- One of two side walls of an arm that carries and tips a 250 kg roll. One drawing should serve both sides.
- Datum: rear lower corner, x forward, z up.
- Tilt shaft 20 mm at (682.5, 20): 4.6 kN. Actuator pin 16 mm at (66.5, 99): 4.05 kN.
- End blocks: M10 at x 10 and 70, z 9 and 283; 12 mm dowels around the front ones.
- M6: cradle at x 55.5 and 68.5, z 51.5 and 157; bridge (440, 85), (463, 85); pads (601, 14.5), (614, 14.5); hangers (6, 249.5), (72, 249.5).
- M6 swivel limit screw, threaded here, at (60, 268).
- Handle: M8 at (535, 46) and (641, 46).
- Bending at x 81: 1.2 kN m per plate.
- Four thin leads run along it, two of them to the nose.
- Room: a roll's end stands at x 761.
- Wiped clean. 120 a year.

The bending moment is greatest at the rear and fades toward the nose, so the plate is 292 mm high at the blocks and falls 20.5° to 60 mm. A triangular window leaves rails 58 and 60 mm wide that mostly pull and push: 1.2 kN m over 231 mm between them is 5.2 kN. With the roll level, the actuator also stretches the plate with 3.8 kN, on a line 65 mm above the lower rail's middle, and 3.8 × 65 / 231 adds 1.1 kN to the upper rail. Its 6.3 kN is 6.7 kN along the slope, or about 26 MPa where the tie slots narrow it to 43 mm.

The pins decide the thickness more than the rails do. In 6 mm, less the lead-ins, the 16 mm pin presses at 4,050 / (16 × 5) = 51 MPa, which 304 carries easily. The limit screw also gets six turns of thread.

Laser cutting makes the outline, the window and most of the plain screw holes. The pin and dowel holes are reamed and chamfered on both faces, so the same plate fits either side. Five pairs of slots follow the sloping edge and take cable ties. The window's nose has a 30 mm radius, where the two rails meet.

The model, in CadQuery:

```python
"""Side plate, drawn flat from its rear lower corner: x runs forward, y is the brief's z, and z runs through the thickness."""

import math
import cadquery as cq

SIDES = (-1, 1)  # either way from a middle
LEAD_IN = 0.5
PLATE_T = 6
FRAME_L, FRAME_H, KNEE, NOSE_H, NOSE_R = 703, 292, 82, 60, 5
SLOPE = math.degrees(math.atan2(FRAME_H - NOSE_H, FRAME_L - KNEE))
POST_W, LOWER_RAIL, UPPER_RAIL, WINDOW_R, WINDOW_NOSE_R = 81, 58, 60, 8, 30
TIE_FIRST, TIE_PITCH, TIE_COUNT, TIE_INSET = 31.5, 119.3, 5, 28.3  # along and across the slope
TIE_SLOT_L, TIE_SLOT_W, TIE_BRIDGE = 8.5, 5, 8
BLOCK_SCREW_X, BLOCK_SCREW_INSET = (10, 70), 9
BLOCK_SCREWS = [(x, z) for z in (FRAME_H - BLOCK_SCREW_INSET, BLOCK_SCREW_INSET) for x in BLOCK_SCREW_X]
SLEEVES = [(x, z) for x, z in BLOCK_SCREWS if x == BLOCK_SCREW_X[1]]  # dowel sleeves round the front block screws
SLEEVE_HOLE = 12.1
HANGER_SCREWS = [(6, 249.5), (72, 249.5)]
LIMIT_SCREW, LIMIT_SCREW_D = (60, 268), 6
HANDLE_X = 588
HANDLE_Z = 46
HANDLE_PITCH = 106
HANDLE_SCREWS = [(HANDLE_X + s * HANDLE_PITCH / 2, HANDLE_Z) for s in SIDES]
ANCHOR, ANCHOR_D = (66.5, 99), 16
PIVOT, PIVOT_D = (682.5, 20), 20
CRADLE_X, CRADLE_Z, CRADLE_PITCH = 62, (157, 51.5), 13
CRADLE_SCREWS = [(CRADLE_X + s * CRADLE_PITCH / 2, z) for z in CRADLE_Z for s in SIDES]
BRIDGE_SCREWS = [(440, 85), (463, 85)]
PAD_SCREWS = [(601, 14.5), (614, 14.5)]
CLEAR = {3: 3.2, 4: 4.5, 5: 5.5, 6: 6.6, 8: 9, 10: 10.5}


def on_slope(along, inset):
    """A point of the side plate, measured down its sloping edge from the knee and in from that edge."""
    a = math.radians(SLOPE)
    return KNEE + along * math.cos(a) - inset * math.sin(a), FRAME_H - along * math.sin(a) - inset * math.cos(a)


TIES = [TIE_FIRST + k * TIE_PITCH for k in range(TIE_COUNT)]
SIDE_FITS = [(PIVOT, PIVOT_D), (ANCHOR, ANCHOR_D), *[(p, SLEEVE_HOLE) for p in SLEEVES]]


def side_plate_blank():
    rail_x, rail_z = on_slope(0, UPPER_RAIL)
    fall = math.tan(math.radians(SLOPE))
    window = [(POST_W, LOWER_RAIL), (rail_x + (rail_z - LOWER_RAIL) / fall, LOWER_RAIL), (POST_W, rail_z - (POST_W - rail_x) * fall)]
    opening = (
        cq.Workplane("XY")
        .polyline(window).close()
        .extrude(PLATE_T)
        .edges("|Z and >X").fillet(WINDOW_NOSE_R)
        .edges("|Z and <X").fillet(WINDOW_R)
    )
    return (
        cq.Workplane("XY")
        .polyline([(0, 0), (FRAME_L, 0), (FRAME_L, NOSE_H), (KNEE, FRAME_H), (0, FRAME_H)]).close()
        .extrude(PLATE_T)
        .edges("|Z and >X").fillet(NOSE_R)
        .edges("|Z and <X").fillet(1.5)
        .cut(opening)
    )


plate = side_plate_blank().faces(">Z").workplane(origin=(0, 0, 0))

# reamed holes, with a lead-in at both ends
for p, d in SIDE_FITS:
    plate = plate.pushPoints([p]).hole(d)
plate = plate.edges("%CIRCLE").filter(lambda e: e.IsClosed()).chamfer(LEAD_IN)

# screw holes
plate = (
    plate
    .pushPoints([LIMIT_SCREW]).hole(LIMIT_SCREW_D)
    .pushPoints([p for p in BLOCK_SCREWS if p not in SLEEVES]).hole(CLEAR[10])
    .pushPoints(HANDLE_SCREWS).hole(CLEAR[8])
    .pushPoints(HANGER_SCREWS + CRADLE_SCREWS + BRIDGE_SCREWS + PAD_SCREWS).hole(CLEAR[6])
)

# cable tie slots, in pairs across the slope
tie_slot = (
    cq.Workplane("XY")
    .box(TIE_SLOT_W, TIE_SLOT_L, PLATE_T, centered=(True, True, False))
    .edges("|Z").fillet(1)
    .rotate((0, 0, 0), (0, 0, 1), -SLOPE)
)
for along in TIES:
    for s in SIDES:
        x, y = on_slope(along, TIE_INSET + s * (TIE_BRIDGE + TIE_SLOT_L) / 2)
        plate = plate.cut(tie_slot.translate((x, y, 0)))

result = plate
```
